The gun barrel of a toy tank is a plain steel rod, 2 mm thick and 100 mm long. This joint lets it swing on a cross screw and stay where a pupil leaves it.

Around the pivot axis:

- two flat uprights 10 mm apart, with a loose collar 2.7 mm long filling part of that gap
- an M2 screw through everything
- a squeeze of about 10 N along the screw, whose friction must hold the barrel's 2.5 g
- the deck, 15 mm below the axis

The barrel points square to the screw and is pushed in by hand. Its far end can be knocked: the rod bends at about 4 N there, some 104 mm from the pivot, and the joint should outlast it. Make 50,000 a year.

The collar leaves 7.3 mm of the gap, so the cross barrel is exactly that long and the squeeze lands on its end faces. At 5 mm diameter their mean friction radius is about 1.9 mm: 2 × 0.2 × 10 N × 1.9 mm = 7.6 mN m, against 1.3 from the rod's weight. A 2.15 mm bore turns freely on the screw.

A 4.9 mm stem reaches 7.5 mm from the axis and takes the rod in a blind hole. Its floor is 2 mm from the axis, which keeps rod and screw apart. The last 2.1 mm of the hole is 1.95 mm and grips; the 2.05 mm guide before it supports the rod sideways.

With 4 N at the tip, the stem sees about 400 N mm, or 36 MPa. Acetal should stand that while the rod bends; splitting at the hole is to be tested. The part is injection moulded, with slides for the end faces and bores.

The model, in build123d:

```python
"""Barrel tee. It pivots about y; the stem along +x takes the barrel."""

from build123d import *

PRESS_BORE = 1.95  # grips the barrel's rod
GUIDE_BORE, GUIDE_RAMP = 2.05, 0.2  # leads the rod straight to a short land of the press bore, so that a hand can push it home
RUN_BORE = 2.15  # turns on the M2 screw
LEAD_IN = 0.3
COLLAR_L = 2.7
BRACKET_GAP = 10
TEE_D, TEE_STEM_D, TEE_STEM = 5, 4.9, 7.5
TEE_L = BRACKET_GAP - COLLAR_L
TEE_FLOOR, TEE_GRIP = 2, 2.1  # the barrel goes in with 90 N


def bore(diameter, z0, z1, lead_ins=(LEAD_IN, LEAD_IN)):
    """The room of a bore along z, with a lead-in at its lower and upper end."""
    r, (low, high) = diameter / 2, lead_ins
    points = [(0, z0), (r + low, z0), (r, z0 + low), (r, z1 - high), (r + high, z1), (0, z1)]
    with BuildPart(mode=Mode.PRIVATE) as room:
        with BuildSketch(Plane.XZ):
            Polygon(*dict.fromkeys(points), align=None)
        revolve(axis=Axis.Z)
    return room.part


def press_bore(depth, grip, lead_out=0, diameter=PRESS_BORE):
    """The room of a bore that a rod enters at z = 0: lead-in, guide, and at the far end the land that grips."""
    guide, land, end = GUIDE_BORE / 2, diameter / 2, depth - lead_out
    points = [(0, 0), (guide + LEAD_IN, 0), (guide, LEAD_IN), (guide, end - grip - GUIDE_RAMP), (land, end - grip), (land, end), (land + lead_out, depth), (0, depth)]
    with BuildPart(mode=Mode.PRIVATE) as room:
        with BuildSketch(Plane.XZ):
            Polygon(*dict.fromkeys(points), align=None)
        revolve(axis=Axis.Z)
    return room.part


with BuildPart() as tee:
    Cylinder(TEE_D / 2, TEE_L, rotation=(90, 0, 0))
    with BuildSketch(Plane.YZ):
        Circle(TEE_STEM_D / 2)
    extrude(amount=TEE_STEM)
    add(bore(RUN_BORE, -TEE_L / 2, TEE_L / 2), rotation=(90, 0, 0), mode=Mode.SUBTRACT)
    with Locations(-Plane.YZ.offset(TEE_STEM)):
        add(press_bore(TEE_STEM - TEE_FLOOR, TEE_GRIP), mode=Mode.SUBTRACT)

result = tee.part
```
